One board in the back cladding of an outdoor kitchen must let a refrigerator's cord out. Measure from the board's lower edge and its left end, seen from behind.

The frame behind is 2,074 mm long. Its posts are 40 wide, centred at 20, 556, 1,092, 1,573 and 2,054, and drilled for 2.9 mm screws 62 above your lower edge. The finished face lies 15 mm off the posts.

The board below has a tongue 7.5 thick, flat on the posts, that rises 12.5 above your lower edge. The board above starts at 58.5 with a lip 7 thick; behind the lip is a recess 8 deep that ends at 72. Rain must run off these joints, and no screws may show.

The plug's moulded body is 26 × 27 mm, on an 8 mm cord. It comes out near 610 mm from the left end. The cladding must be light and look like wood. 300 a year.

Cedar is light, lasts outdoors and takes paint. The board is sawn to 2,074 mm and routed on both faces.

It is 71 mm wide and 15 thick. A recess 8 deep and 13.5 high at the back leaves a 7 mm lip over the tongue below, with 1 mm of play for swelling. The upper 18.5 mm is cut down to a 7.5 mm tongue, which the next lip covers but for a 6 mm groove between the faces. The five countersunk holes sit in it, 9 mm from its edge, so no screw shows.

The cord's port is a notch in the lower edge, 50 wide and 45 high. The tongue below fills its first 12.5 mm, which leaves 32.5 mm: the plug goes through end on. The notch starts 9 mm beside the nearest post. Above it 26 mm of board remain, mostly tongue, so this is the place to handle with care before fixing. Its corners have a cutter's radius of 3.25 mm.

The model, in FreeCAD:

```python
"""Rear cord board, lying face up with its lower edge on y = 0. Its left end is at x = 30, so x reads 30 mm more than a measure from that end."""

import FreeCAD as App
import Part
from FreeCAD import Vector

LENGTH = 2134
SLAB = 12
STAND_OFF = 18
GRILL_X, BAY_W = 578, 774
BAY_RIGHT = GRILL_X + BAY_W / 2
PITCH = 58.5
REVEAL = 6
BOARD_T, LAP, TONGUE_T, LIP_T, NOTCH_R, PLAY = 15, 12.5, 7.5, 7, 3.25, 1
BOARD_W, FACE_W = PITCH + LAP, PITCH - REVEAL
SCREW_UP, SCREW_HOLE, SCREW_HEAD = BOARD_W - 9, 3.2, 5.5  # in the tongue, under the next board
TUBE = 40
DOOR_POST = 25
PACK = 1.6  # a gap in the frame's front, which helps to place the middle post
FRAME_R = BAY_RIGHT + PACK + DOOR_POST
END = SLAB + STAND_OFF
FIRST_POST, LAST_POST = END + TUBE / 2, LENGTH - END - TUBE / 2
PARTITION_POST = LENGTH - (FRAME_R + TUBE / 2)  # seen from behind
REAR_POSTS = [FIRST_POST, (FIRST_POST + PARTITION_POST) / 2, PARTITION_POST, (PARTITION_POST + LAST_POST) / 2, LAST_POST]
CORD_X, CORD_W, CORD_H = 640, 50, 45  # a port that passes the refrigerator's plug

start, end = END, LENGTH - END
profile = [
    (LAP + PLAY, 0),
    (BOARD_W, 0),
    (BOARD_W, TONGUE_T),
    (FACE_W, TONGUE_T),
    (FACE_W, BOARD_T),
    (0, BOARD_T),
    (0, BOARD_T - LIP_T),
    (LAP + PLAY, BOARD_T - LIP_T),
]
outline = Part.makePolygon([Vector(start, y, z) for y, z in profile + profile[:1]])
plank = Part.Face(outline).extrude(Vector(end - start, 0, 0))

sink = SCREW_HEAD / 2  # depth of a 90 degree countersink, down to its tip
for x in REAR_POSTS:
    plank = plank.cut(Part.makeCylinder(SCREW_HOLE / 2, TONGUE_T, Vector(x, SCREW_UP, 0)))
    plank = plank.cut(Part.makeCone(0, SCREW_HEAD / 2, sink, Vector(x, SCREW_UP, TONGUE_T - sink)))

notch = Part.makeBox(CORD_W, CORD_H + BOARD_W, BOARD_T, Vector(CORD_X - CORD_W / 2, -BOARD_W, 0))
upright = [e for e in notch.Edges if abs(e.tangentAt(e.FirstParameter).z) > 0.9]
notch = notch.makeFillet(NOTCH_R, upright)

result = plank.cut(notch)
Part.show(result)
```
